In this prosthetic hand each digit's motor drives a worm that walks round a fixed wheel. Design that wheel; 600 a year. Angles run from the wrist direction toward the back of the hand.
- Worm: single right-hand start, lead 1.885 mm, pitch Ø7, outside Ø7.84, 25° flanks, axis 11 mm from the pivot. It works between 14° and 115°, at 25:1.
- A Ø3 spindle turns in the wheel.
- The wheel stands in a 4.1 mm slot, held by Ø2 pins at 5 mm radius, at −45° and −2°. The slotted block's palm side slopes from a point 5.3 mm toward the palm and 2 mm toward the wrist from the pivot to one at 9 mm and 10 mm, and the wheel's stop lies in line with it.
- A 1 mm cord is looped through it. One strand on each side winds up as the finger bends, with a lever of about 4 to 5 mm.
- At 115° a corner of the finger, 5 mm along it and 1 mm to its back from the pivot, must be stopped.
- Holds 6.8 N m without moving.

6.8 N m at 7.5 mm pitch radius is 910 N on the teeth, held by a wheel only 4 mm wide. I use phosphor bronze, which runs well on a steel worm, and hob it with a tool of the worm's form into a throated rim. The flanks then bear along a line. The teeth are thicker than half the pitch, 1.18 mm at the pitch circle. Root strength is still the point to proof-load.

The worm never goes all round, so after hobbing the wheel is milled to a sector from about −50° to 137°. What is freed makes room for the cord and the stop.

The cord's middle lies in a Ø2 cross hole with chamfered mouths. From there a groove 1 mm deep in each face leads its strand over a round cam of 3.4 mm radius. The hole's 2.8 mm mouth cuts about 1 mm into the cam, which would leave a nearly square corner for the strand to bend over by about 15°, so that corner is rounded to 0.5 mm on both faces. A 2 mm web remains between the grooves.

The stop is a flat, 4 mm from the centre, where the finger's corner lands. The 3.03 mm bore has lead-ins.

The part in FreeCAD (millimetres):

```python
"""Worm wheel. The tendon's middle lies in a cross hole with chamfered mouths, and a strand runs up each face.

Zero is on the pivot, in the middle of the width. X points to the wrist, Y to the back of the hand, and Z along the spindle.
BIGHT_AT and BLOCK_NOSE are (toward the back, away from the wrist); BLOCK_PALM is measured the first way, BLOCK_RAMP the second.
"""

import math
import FreeCAD as App
import Part
from FreeCAD import Vector

RUN = 0.03
SLIP = 0.1
LEAD_IN = 0.3
MODULE, WHEEL_TEETH, WHEEL_WIDTH, BACKLASH = 0.6, 25, 4, 0.05
FLANK_ANGLE, WHEEL_SHIFT, TOOTH_GAIN = 25, 0.3, 0.12  # thick roots: the bronze teeth are thicker by TOOTH_GAIN, and the hardened thread thinner
WORM_D = 7
WORM_LEAD = math.pi * MODULE
WORM_TIP, WORM_ROOT = WORM_D / 2 + (1 - WHEEL_SHIFT) * MODULE, WORM_D / 2 - (1.25 + WHEEL_SHIFT) * MODULE
WORM_ROOT_WIDTH = WORM_LEAD / 2 + TOOTH_GAIN - 2.5 * MODULE * math.tan(math.radians(FLANK_ANGLE))
WHEEL_R = MODULE * WHEEL_TEETH / 2
WHEEL_TIP, CENTRES = WHEEL_R + (1 + WHEEL_SHIFT) * MODULE, WHEEL_R + WORM_D / 2
WHEEL_RIM, WHEEL_EDGE, GORGE_R, HOB_R = 8.4, 0.2, CENTRES - WHEEL_TIP, WORM_TIP + MODULE / 4
SPINDLE_D = 3
BLOCK_PALM = -9
BLOCK_NOSE = (-5.3, -2)
BLOCK_RAMP = -10
WHEEL_FLAT = 4
WHEEL_HUB = 4.8
WHEEL_SECTOR = 137
WHEEL_PIN_D = 2
WHEEL_PIN_R = 5
WHEEL_PIN_ANGLES = (-45, -2)
BIGHT_AT, BIGHT_D, BIGHT_MOUTH, CAM_R, CAM_RISE, GROOVE_WIDTH, GROOVE_LEAN, TENDON_WEB = (3.8, 0.9), 2, 2.8, 3.4, 1.4, 1.75, 28, 2
CAM_CORNER = 0.5  # radius where the cross hole's mouth cuts into the cam

ORIGIN, AXIS = Vector(0, 0, 0), Vector(0, 0, 1)


def sin(degrees):
    return math.sin(math.radians(degrees))


def cos(degrees):
    return math.cos(math.radians(degrees))


def arc(start, middle, end):
    return Part.Arc(start, middle, end).toShape()


def spline(points):
    curve = Part.BSplineCurve()
    curve.interpolate(Points=points, Parameters=[float(k) for k in range(len(points))])
    return curve.toShape()


def turned(*profile):
    """A body of revolution from its (radius, height) profile."""
    points = [Vector(r, 0, z) for r, z in profile]
    return Part.Face(Part.makePolygon(points + points[:1])).revolve(ORIGIN, AXIS, 360)


def hobbed_point(z, reach, way):
    """Where a flank of the hob, which has the worm's form, touches the wheel: z from the wheel's middle, and reach from the hob's axis toward the wheel's."""
    slope, lead, r = math.tan(math.radians(FLANK_ANGLE)), MODULE / 2, math.hypot(z, reach)
    along = way * ((WORM_LEAD - WORM_ROOT_WIDTH + BACKLASH) / 2 - (r - WORM_ROOT) * slope) + lead * math.atan2(z, reach)
    touch = (reach - WORM_D / 2) / (way * slope * reach / r + lead * z / r ** 2)
    turn = App.Rotation(AXIS, math.degrees((along - touch) / WHEEL_R))
    return turn.multVec(Vector(CENTRES - reach, touch, z))


def tooth_gap(z):
    """The outline at z of the gap that is centred on +X: two flanks and a round root."""
    deepest = math.sqrt(HOB_R ** 2 - z ** 2)
    left, right = ([hobbed_point(z, deepest + (GORGE_R - deepest) * k / 3, way) for k in range(4)] for way in (-1, 1))
    middle = (left[0] + right[0]) * 0.5
    root = Vector(middle.x, middle.y, 0).normalize() * (CENTRES - deepest) + Vector(0, 0, z)
    curves = [spline(points) for points in (left[::-1], [left[0], root, right[0]], right)]
    mouth = [right[-1], Vector(WHEEL_RIM + 1, right[-1].y, z), Vector(WHEEL_RIM + 1, left[-1].y, z), left[-1]]
    return Part.Wire(curves + Part.makePolygon(mouth).Edges)


def wheel_blank():
    """A throated right-hand wheel about Z, centred on z = 0, with a tooth on +X. Its flanks wrap the worm, and bear on a line across the face."""
    half, edge = WHEEL_WIDTH / 2, WHEEL_EDGE
    gap = Part.makeLoft([tooth_gap((half + SLIP) * k / 2) for k in range(-2, 3)], True, False, False, 8)
    gorge = math.sqrt(GORGE_R ** 2 - (CENTRES - WHEEL_RIM) ** 2)
    # the profile is on -X, which keeps the seam out of the toothed sector
    corners = [Vector(-r, 0, z) for r, z in (
        (WHEEL_RIM, gorge), (WHEEL_RIM, half - edge), (WHEEL_RIM - edge, half), (0, half),
        (0, -half), (WHEEL_RIM - edge, -half), (WHEEL_RIM, edge - half), (WHEEL_RIM, -gorge))]
    throat = arc(corners[-1], Vector(-WHEEL_TIP, 0, 0), corners[0])
    blank = Part.Face(Part.Wire(Part.makePolygon(corners).Edges + [throat])).revolve(ORIGIN, AXIS, 360)
    return blank.cut([gap.rotated(ORIGIN, AXIS, (k + 0.5) * 360 / WHEEL_TEETH) for k in range(WHEEL_TEETH)])


def bore_with_lead_ins(d, z0, z1, lead=LEAD_IN):
    return turned((0, z0), (d / 2 + lead, z0), (d / 2, z0 + lead), (d / 2, z1 - lead), (d / 2 + lead, z1), (0, z1))


def sector_outline():
    """What is kept of the worm wheel: the toothed sector, a flat that stops the closed digit, and the hub that the tendon winds on."""
    polar = lambda r, a: Vector(r * cos(a), r * sin(a), 0)
    flat, far = -90 - math.degrees(math.atan2(BLOCK_NOSE[0] - BLOCK_PALM, BLOCK_NOSE[1] - BLOCK_RAMP)), WHEEL_R + 2
    hub_angle = flat - math.degrees(math.acos(WHEEL_FLAT / WHEEL_HUB))
    start, end = polar(WHEEL_HUB, hub_angle), polar(far, flat + math.degrees(math.acos(WHEEL_FLAT / far)))
    side = [polar(far, WHEEL_SECTOR), polar(-WHEEL_HUB / cos(WHEEL_SECTOR), WHEEL_SECTOR), Vector(-WHEEL_HUB, 0, 0)]
    return Part.Face(Part.Wire([
        Part.LineSegment(start, end).toShape(),
        arc(end, polar(far, 45), side[0]),
        *Part.makePolygon(side).Edges,
        arc(side[-1], polar(WHEEL_HUB, (hub_angle - 180) / 2), start),
    ]))


def tendon_groove():
    """The way of one strand in a face of the wheel: from the cross hole, over a round cam, out onto the hub."""
    (y, z), outer = BIGHT_AT, CAM_R + GROOVE_WIDTH
    on = lambda angle, along=0: Vector(-CAM_RISE - outer * sin(angle) - along * cos(angle), outer * cos(angle) - along * sin(angle), 0)
    cam, mouth, mouth_r = Vector(-CAM_RISE, 0, 0), Vector(-z, y, 0), BIGHT_MOUTH / 2

    # the hole's mouth, and the round corner that the strand bends over
    apart = (mouth - cam).Length
    ahead = (mouth - cam).normalize()
    along = (apart ** 2 + (CAM_R - CAM_CORNER) ** 2 - (mouth_r + CAM_CORNER) ** 2) / (2 * apart)
    aside = math.sqrt((CAM_R - CAM_CORNER) ** 2 - along ** 2)
    corner = cam + ahead * along + Vector(-ahead.y, ahead.x, 0) * aside
    from_cam, to_mouth = (corner - cam).normalize(), (mouth - corner).normalize()
    bend_start, bend_end = corner + from_cam * CAM_CORNER, corner + to_mouth * CAM_CORNER
    bend_middle = corner + (from_cam + to_mouth).normalize() * CAM_CORNER
    mouth_end = mouth + (on(0) - mouth).normalize() * mouth_r

    way_out = [on(GROOVE_LEAN), on(GROOVE_LEAN, CAM_R), Vector(-WHEEL_HUB - 1, 0, 0), cam - Vector(CAM_R, 0, 0)]
    return Part.Face(Part.Wire([
        arc(on(0), on(GROOVE_LEAN / 2), on(GROOVE_LEAN)),
        *Part.makePolygon(way_out).Edges,
        arc(way_out[-1], cam + Vector(-cos(45), sin(45), 0) * CAM_R, bend_start),
        arc(bend_start, bend_middle, bend_end),
        arc(bend_end, mouth + Vector(mouth_r, 0, 0), mouth_end),
        Part.LineSegment(mouth_end, on(0)).toShape(),
    ]))


(y, z), web, half = BIGHT_AT, TENDON_WEB / 2, WHEEL_WIDTH / 2
sector = sector_outline().translated(Vector(0, 0, -WHEEL_WIDTH)).extrude(Vector(0, 0, 2 * WHEEL_WIDTH))
part = wheel_blank().common(sector)
part = part.cut(bore_with_lead_ins(SPINDLE_D + RUN, -half, half))
for a in WHEEL_PIN_ANGLES:
    part = part.cut(Part.makeCylinder(WHEEL_PIN_D / 2, 2 * WHEEL_WIDTH, Vector(WHEEL_PIN_R * cos(a), WHEEL_PIN_R * sin(a), -WHEEL_WIDTH)))
part = part.cut(Part.makeCylinder(BIGHT_D / 2, 2 * WHEEL_WIDTH, Vector(-z, y, -WHEEL_WIDTH)))
depth = BIGHT_MOUTH / 2 / math.tan(math.radians(59))
for way in (-1, 1):
    part = part.cut(tendon_groove().translated(Vector(0, 0, way * web)).extrude(Vector(0, 0, way * half)))
    part = part.cut(Part.makeCone(0, BIGHT_MOUTH / 2, depth, Vector(-z, y, way * (web - depth)), Vector(0, 0, way)))

result = part
Part.show(result)
```
